Hung under a small quadcopter, the tray carries a 70 × 35 × 15 mm pack on top, held by two 10 mm straps, and a payload underneath. From its centre, x forward and y left, M2 screws hold it to brackets at (±5, ±35.3). The pack rests on two foam strips, 62 × 5 mm, that run fore and aft at y = ±13.5. Frame screws with 4 mm heads lie above at (±5, ±29.5) and (±29.5, ±5) and must be reached from below with the pack out. The payload's four M2 screws stand at (±9, ±22.5), in nuts with a 2.8 mm pilot. Under the right tail end sits a power socket with two 1.6 mm pins 5 mm apart and, 10 mm nearer its mouth, two 0.64 mm square anchors 11 mm apart; two 18 AWG supply leads are soldered in just ahead of it. The skids leave 42 mm on each side. A hard landing puts 72 N down on the tray. Yearly number: 2,000.

The tray has to hold soldered parts as well as the load, so it is a circuit board: glass-epoxy, 1.6 mm, drilled and routed.

Its plan is an H with wings. Two rails, 69 mm long and 11.5 mm wide, lie under the pack's edges. The 21 mm gap between them, open at both ends, gives the driver its way to the fore and aft frame screws. The side ones are reached through 5 mm holes in the wings. A 24 mm beam joins the rails. Even with all 72 N under the pack, 36 N a side and 21.8 mm inside the screws, it sees 36 × 21.8 / (24 × 1.6² / 6) = 77 MPa, of the laminate's 400.

Strap slots, 11.5 × 2 mm, stand at the pack's sides and 25.5 mm from the middle, so the straps pass clear of the payload. On the right, the tail end widens to 34.5 mm from the centre line to take the socket's pins and anchors.

CAD program (OpenSCAD, mm):

```openscad
// Battery tray.

$fn = 96;

M2_CLEAR = 2.2;
CLAMP_SCREW = 5;  // half the spacing of each pair of screws
ROOT_X = 29.5;
PLATE_CORNER = 1.5;
NUT_HOLE = 3;
TRAY_T = 1.6;
TRAY_L = 69;  // two rails under the pack
TRAY_W = 44;
TRAY_CORNER = 4;
BEAM_W = 24;  // the cross beam between them
RAIL_GAP = 21;
WING_Y = 38.5;  // it runs on to the brackets
WING_ROOT = 32;
WING_TIP = 18;
TRAY_SCREW_Y = 35.3;
ACCESS_D = 5;  // a driver reaches the frame screws through the tray
PAYLOAD_HOLES = [18, 45];  // four M2 nuts beside the pack; the payload lies flat under the tray, between the straps
PACK = [70, 35, 15];
STRAP_X = 25.5;
STRAP_T = 1;
STRAP_SLOT = [11.5, 2];
XT30_PITCH = 5;
XT30_PIN_X = 13.1;
XT30_HOLE = 1.9;
XT30_ANCHOR = [3.1, 5.5];
XT30_X = -TRAY_L / 2;
XT30_Y = -27;
TONGUE_Y = -34.5;  // the tray's edge beside the socket
FEED_X = -16.5;  // where the supply leads are soldered in
PIN_HOLE = 1;
SUPPLY_HOLE = 1.7;

end = TRAY_L / 2;
side = TRAY_W / 2;

// Outline corners: [x, y, radius]
quarter = [
    [BEAM_W / 2, RAIL_GAP / 2, TRAY_CORNER],
    [end, RAIL_GAP / 2, PLATE_CORNER],
    [end, side, TRAY_CORNER],
    [WING_ROOT / 2, side, TRAY_CORNER],
    [WING_TIP / 2, WING_Y, PLATE_CORNER]
];
tongue = [
    [-BEAM_W / 2, -RAIL_GAP / 2, TRAY_CORNER],
    [-end, -RAIL_GAP / 2, PLATE_CORNER],
    [-end, TONGUE_Y, PLATE_CORNER],
    [-WING_TIP / 2 - (WING_Y + TONGUE_Y), TONGUE_Y, PLATE_CORNER],
    [-WING_TIP / 2, -WING_Y, PLATE_CORNER]
];

function reversed(pts) = [for (i = [len(pts) - 1 : -1 : 0]) pts[i]];
function xy(p) = [p[0], p[1]];
function unit(v) = v / norm(v);

// Arc of radius r that rounds corner p between its neighbours a and b
function corner_arc(a, p, b, r) =
    let (
        u = unit(a - p),
        v = unit(b - p),
        half = acos(u * v) / 2,
        inward = unit(u + v),
        centre = p + inward * r / sin(half),
        middle = atan2(-inward[1], -inward[0]),
        sweep = 180 - 2 * half,
        turn = sign(cross(p - a, b - p)),
        steps = ceil($fn * sweep / 360)
    )
    [for (i = [0 : steps])
        let (t = middle + turn * sweep * (i / steps - 0.5))
        centre + r * [cos(t), sin(t)]];

module rounded_polygon(pts) {
    n = len(pts);
    polygon([for (i = [0 : n - 1])
        each corner_arc(xy(pts[(i + n - 1) % n]), xy(pts[i]), xy(pts[(i + 1) % n]), pts[i][2])]);
}

module four(spacing) {
    for (x = [-1, 1], y = [-1, 1])
        translate([x * spacing[0] / 2, y * spacing[1] / 2])
            children();
}

module slot(size) {
    hull()
        for (x = [-1, 1])
            translate([x * (size[0] - size[1]) / 2, 0])
                circle(d = size[1]);
}

module outline() {
    rounded_polygon(concat(
        quarter,
        [for (p = reversed(quarter)) [-p[0], p[1], p[2]]],
        tongue,
        [for (p = reversed(quarter)) [p[0], -p[1], p[2]]]
    ));
}

module tray() {
    linear_extrude(TRAY_T)
        difference() {
            outline();

            four([2 * STRAP_X, PACK[1] + STRAP_T])
                slot(STRAP_SLOT);

            four([2 * CLAMP_SCREW, 2 * TRAY_SCREW_Y])
                circle(d = M2_CLEAR);
            four([2 * CLAMP_SCREW, 2 * ROOT_X])
                circle(d = ACCESS_D);
            four(PAYLOAD_HOLES)
                circle(d = NUT_HOLE);

            for (row = [
                [XT30_X + XT30_ANCHOR[0], 2 * XT30_ANCHOR[1], PIN_HOLE],
                [XT30_X + XT30_PIN_X, XT30_PITCH, XT30_HOLE],
                [FEED_X, XT30_PITCH, SUPPLY_HOLE]
            ])
                for (y = [-1, 1])
                    translate([row[0], XT30_Y + y * row[1] / 2])
                        circle(d = row[2]);
        }
}

tray();
```
